At each end of the drone one plate joins the wheel-tilt housing, its two motors and the fuselage bulkhead. 100 a year.

Datum: tilt axis on the craft's centreline; y across, z up, mm. The housing lies flat on the outboard face, the bulkhead on the inboard one.

- Motors, inboard: 22 diameter at y=±22, z=26.5; 10 pilot; two M2 screws each, 8.5 above and below centre, under the housing.
- Housing: M3 screws from inboard at (±37, -8) and (0, 21.5). The bulkhead covers the outer two.
- Bulkhead: M3 screws from outboard at (±30, -21) and (±40, 32).
- Encoders: M2 screw at (±29.2, -9.5), 2 mm lead at (±29.2, -4.5).
- Wheel leads, four up to 4.5 thick, pass through the centre. So do the 2 mm leads of the nose (two) or tail (one), at y=±5, z=8.
- Room: a hull rib's window, y=±45.5, z=-29 to 53, corners of 10.

Worst twist, turning on the spot: 18 N fore on one wheel, aft on the other, 222 out.

Everything here is a hole pattern in one plane, so it is a flat plate: laser-cut 5052 sheet, with the small and countersunk holes drilled in a jig.

A turn twists the plate by 2 x 18 N x 0.222 m = 8 N m. Spread over four bulkhead screws 60 and 80 mm apart, that is 57 N each, so strength doesn't set the thickness. The screw heads do. Housing and bulkhead both lie flat on the plate, so motor screws are sunk from outboard and housing screws from inboard. In 3 mm sheet an M3 countersink still leaves 1.3 mm beneath it.

The motors' pilots fit 10.2 mm holes, which centre them on their worms. A central opening, 18 x 22 mm with rounded corners, passes the wheel leads and those of the nose or tail. The encoder leads have 3.2 mm holes of their own, and there are two further 13 mm holes. The outline is 89 mm wide and stays inside the rib's window. Tumbling takes the edges off, to spare the leads.

CAD program (FreeCAD, mm):

```python
"""Motor plate, drawn flat: x runs across and y up from the tilt axis (the brief's y and z); z runs outboard from the inboard face."""

import math

import FreeCAD as App
import Part
from FreeCAD import Vector

SIDES = (-1, 1)
M3_CLEAR, M2_CLEAR, SUNK_HEAD = 3.4, 2.3, 2.25
MODULE = 1
WORM_Y = 22
WORM_D = 13
WORM_TEETH = 40
WORM_Z = (WORM_D + MODULE * WORM_TEETH) / 2
PLATE_T = 3
HOUSING_SCREWS, MOUNT_SCREWS = [(-37, -8), (37, -8), (0, 21.5)], [(-30, -21), (30, -21), (-40, 32), (40, 32)]
TILT_PILOT = 10
TILT_PCD = 17
READER_Y, READER_SCREW_Z, READER_WIRE_Z = 29.2, -9.5, -4.5


def countersink(d, place):
    """Seat of an ISO 10642 head, and its clearance hole."""
    head, clear = SUNK_HEAD * d / 2, {2: M2_CLEAR, 3: M3_CLEAR}[d] / 2
    cone = Part.makeCone(clear, head + 1, head + 1 - clear, Vector(0, 0, clear - head))
    shank = Part.makeCylinder(clear, 3.2 + clear - head, Vector(0, 0, -3.2))
    return cone.fuse(shank).transformed(place.toMatrix())


def rounded_outline(corners):
    """A face from corners (u, v, radius)."""
    points = [Vector(u, v, 0) for u, v, _ in corners]
    arcs = []
    for i, (_, _, radius) in enumerate(corners):
        corner = points[i]
        back = (points[i - 1] - corner).normalize()
        ahead = (points[(i + 1) % len(points)] - corner).normalize()
        half = back.getAngle(ahead) / 2
        setback = radius / math.tan(half)
        middle = (back + ahead).normalize() * (radius / math.sin(half) - radius)
        arcs.append((corner + back * setback, corner + middle, corner + ahead * setback))
    edges = []
    for i, (start, middle, end) in enumerate(arcs):
        edges.append(Part.Arc(start, middle, end).toShape())
        edges.append(Part.LineSegment(end, arcs[(i + 1) % len(arcs)][0]).toShape())
    return Part.Face(Part.Wire(edges))


def both_sides(corners):
    return corners + [(-u, v, radius) for u, v, radius in corners[::-1]]


TILT_MOTOR_SCREWS = [(side * WORM_Y, WORM_Z + way * TILT_PCD / 2) for side in SIDES for way in SIDES]


def motor_plate_blank():
    outline = rounded_outline(both_sides([(12, -17, 3), (20, -26, 3), (32, -26, 4), (44, -12, 5), (44.5, 37, 4), (30, 40, 4)]))
    window = rounded_outline(both_sides([(9, -11, 4), (9, 11, 4)]))
    cutters = [window.extrude(Vector(0, 0, PLATE_T))]
    for d, places in (
        (TILT_PILOT + 0.2, [(side * WORM_Y, WORM_Z) for side in SIDES]),
        (M3_CLEAR, MOUNT_SCREWS),
        (3.2, [(side * READER_Y, READER_WIRE_Z) for side in SIDES]),
        (13, [(side * (WORM_Y - 3), 4) for side in SIDES]),
    ):
        for x, y in places:
            cutters.append(Part.makeCylinder(d / 2, PLATE_T + 2, Vector(x, y, -1)))
    return outline.extrude(Vector(0, 0, PLATE_T)).cut(cutters)


plate = motor_plate_blank()
cutters = [countersink(2, App.Placement(Vector(x, y, PLATE_T), App.Rotation())) for x, y in TILT_MOTOR_SCREWS]
cutters += [countersink(3, App.Placement(Vector(x, y, 0), App.Rotation(Vector(1, 0, 0), 180))) for x, y in HOUSING_SCREWS]
cutters += [Part.makeCylinder(M2_CLEAR / 2, PLATE_T + 2, Vector(side * READER_Y, READER_SCREW_Z, -1)) for side in SIDES]

result = plate.cut(cutters).removeSplitter()
Part.show(result)
```
